This part ties a prosthetic foot to the beech ankle block above it and lets the foot swing 15 degrees down and 8 up. Heights are from the ankle axis.

- A hardened 10 x 40 mm pin on the axis must be held fast in the part. It turns in two bushes whose inner ends are 16.1 mm apart.
- The bushes' cheeks are rounded to 12 mm about the axis; the floor between them is 12 mm below it. An M8 tapped hole in that floor gives access from underneath.
- The block has upright grain and a 13 mm bore. Its underside may be cut away up to 24 mm high, 26 mm along the foot and 46 mm across.
- Two crossing rods come within 6 mm of the bore's centre.
- Washers sit at 103 mm; an M10 lock nut ends at 134 mm.

Clamping force is 10 kN, and walking pulls with 2.4 kN. Keep the wood under 15 MPa, and stop the foot twisting in the block. We need 300 a year.

The wood sets the biggest feature. At 10 kN and 15 MPa it needs 670 mm² round the bore. A collar 42 mm across with flats at 21 mm gives 710 mm², so 14 MPa. The same flats bear on the flanks of the block's pocket and stop the twist. At 10 mm thick, the collar's wings bend with about 90 MPa.

Its underside is 13 mm above the axis, 1 mm clear of the rounded cheeks at every angle.

Below it is a 16 mm wide eye, which leaves 0.05 mm a side between the bushes. The pin slides into a 10.03 mm bore, and an M4 set screw from below locks it. The eye's chamfered foot clears the floor by about 1 mm at 15 degrees.

The 10 mm stem passes the rods with 1 mm to spare and ends at 137 mm, 3 mm through the nut. Clamping puts 10 kN / 58 mm² = 172 MPa on its thread. A 1 mm radius eases the root at the collar.

It is turned from 42CrMo4 bar, then milled for the flats and bored.

The model, in CadQuery:

```python
"""T-bolt. Drawn about the ankle axis; the axle, slid through its eye and locked from below, is the bar of the T."""

import cadquery as cq

ANKLE_Z = 65
LEAD_IN = 0.4
AXLE_D = 10
AXLE_SLIP = 0.03
SET_SCREW_D = 4
EYE_D, EYE_W, EYE_BELOW, COLLAR_D, COLLAR_AF, COLLAR_Z, COLLAR_H = 20, 16, 9, 42, 21, 13, 10
STEM_D = 10
STEM_TOP_Z = 202
STEM_ROOT_R = 1


def t_bolt_profile():
    r, eye, collar, top, seat = STEM_D / 2, EYE_D / 2, COLLAR_D / 2, STEM_TOP_Z - ANKLE_Z, COLLAR_Z + COLLAR_H
    return [(r - 1, top), (r, top - 1), (r, seat), (collar, seat), (collar, COLLAR_Z), (eye, COLLAR_Z), (eye, 1 - EYE_BELOW), (eye - 1, -EYE_BELOW)]


stem_root = cq.selectors.BoxSelector(
    (-STEM_D, -STEM_D, COLLAR_Z + COLLAR_H - 1), (STEM_D, STEM_D, COLLAR_Z + COLLAR_H + 1), boundingbox=True
)
axle_mouth = cq.selectors.BoxSelector(
    (-AXLE_D, EYE_W / 2 - 0.1, 1 - EYE_BELOW), (AXLE_D, EYE_W / 2 + 0.1, EYE_BELOW - 1), boundingbox=True
)

eye_sides = (
    cq.Workplane("XY", origin=(0, 0, COLLAR_Z))
    .pushPoints([(0, way * (EYE_W + EYE_D) / 2) for way in (-1, 1)])
    .rect(COLLAR_D, EYE_D)
    .extrude(-COLLAR_D)
)
collar_flats = (
    cq.Workplane("XY", origin=(0, 0, COLLAR_Z))
    .pushPoints([(way * (COLLAR_AF + EYE_D) / 2, 0) for way in (-1, 1)])
    .rect(EYE_D, COLLAR_D)
    .extrude(COLLAR_H)
)
axle_hole = cq.Workplane("XZ").circle((AXLE_D + AXLE_SLIP) / 2).extrude(COLLAR_D / 2, both=True)
set_screw_hole = cq.Workplane("XY", origin=(0, 0, -EYE_BELOW)).circle(SET_SCREW_D / 2).extrude(EYE_BELOW)

result = (
    cq.Workplane("XZ")
    .polyline([(0, STEM_TOP_Z - ANKLE_Z), *t_bolt_profile(), (0, -EYE_BELOW)])
    .close()
    .revolve(360, (0, 0, 0), (0, 1, 0))
    .edges(stem_root)
    .fillet(STEM_ROOT_R)
    .cut(eye_sides)
    .cut(collar_flats)
    .cut(axle_hole)
    .edges(axle_mouth)
    .chamfer(LEAD_IN)
    .cut(set_screw_hole)
)
```
